- Needed: 120 a year, for the lower edge of a tracked carrier's hull.
- It spreads the pull of a suspension strut into a thin side wall, and ties that wall to a cross beam.
- Datum: x forward from the rear sprocket axis, y from the vehicle's middle, z from the ground.
- Side wall: 3 mm sheet, outer face at y = 335.
- Cross beam: 50 mm square, rear face at x = 823, centre at z = 425.
- The strut, a 26.9 mm pipe, lands on top at x = 412, y = 355, z = 425, leaning outward by 37 degrees. At full bump it pulls with up to 9 kN.
- A post of 40 × 30 mm stands on top at x = 735.
- Mud and stones thrown by the track.

The strut can't pull on 3 mm sheet directly; its force has to enter the wall along a length. A square tube does this with a full-length flat against the wall and another flat on top for the strut and the post.

I choose 40 × 40 × 2 mm S235 tube, sawn square at both ends. The strut's slanted foot is 26.9 / cos 37° = 34 mm wide, so it lands within the tube's 40 mm width. A narrower 30 mm tube would leave it overhanging.

The length is 438 mm, from x = 385 to the face of the cross beam at 823. The rear end reaches 27 mm past the strut's axis, so the foot stands wholly on the tube. At the front the tube meets the beam over 25 mm of height, enough to weld to.

No holes, no mitres: the saw is the only machine the tube sees before welding.

A bare tube wouldn't keep the mud out: its rear end would be wholly open, and its front end open over the 15 mm below the beam. Wet mud would pack in and rust the 2 mm wall from inside. So a 40 × 40 × 2 mm plate closes the rear end, and a 40 × 17 × 2 mm strip closes the front end up to the beam's rounded corner. With both, the part is 442 mm long.

Plate and strip are cut from S235 sheet and welded tight to the tube before it goes to the hull. Their seams on the wall's side are ground flush, so that the tube still lies flat there. The strip ends 0.7 mm short of the beam's corner, and the weld to the beam fills that gap.

CAD program (FreeCAD, mm):

```python
"""Rear lower rail with its end plate and strip, drawn along z from the middle of the tube's rear end.

On the vehicle this origin lies at x = 385, y = 355, z = 405; the program's z points along the vehicle's x, its x along y and its y along z.
"""

import FreeCAD as App
import Part
from FreeCAD import Vector

TUBE = 40
TUBE_WALL = 2
SHEET = 2  # end plate and strip
STRIP_H = 17  # up to the beam's rounded corner
BEAM = 50
PIVOT_X = (848, 1762)
LOWER_REAR = 385


def rounded_bar(w, h, radius, length):
    bar = Part.makeBox(w, h, length, Vector(-w / 2, -h / 2, 0))
    corners = [e for e in bar.Edges if e.BoundBox.ZLength > length / 2]
    return bar.makeFillet(radius, corners)


def box_section(w, h, wall, length):
    outer = rounded_bar(w, h, 2 * wall, length)
    inner = rounded_bar(w - 2 * wall, h - 2 * wall, wall, length)
    return outer.cut(inner)


LOWER_RAILS = [(LOWER_REAR, PIVOT_X[0] - BEAM / 2), (PIVOT_X[0] + BEAM / 2, PIVOT_X[1] - BEAM / 2)]
length = LOWER_RAILS[0][1] - LOWER_RAILS[0][0]
size = TUBE
wall = TUBE_WALL

tube = box_section(size, size, wall, length)
# keeps mud out of the rear end
plate = Part.makeBox(size, size, SHEET, Vector(-size / 2, -size / 2, -SHEET))
# closes the front end below the beam
strip = Part.makeBox(size, STRIP_H, SHEET, Vector(-size / 2, -size / 2, length))

result = tube.fuse([plate, strip]).removeSplitter()
Part.show(result)
```
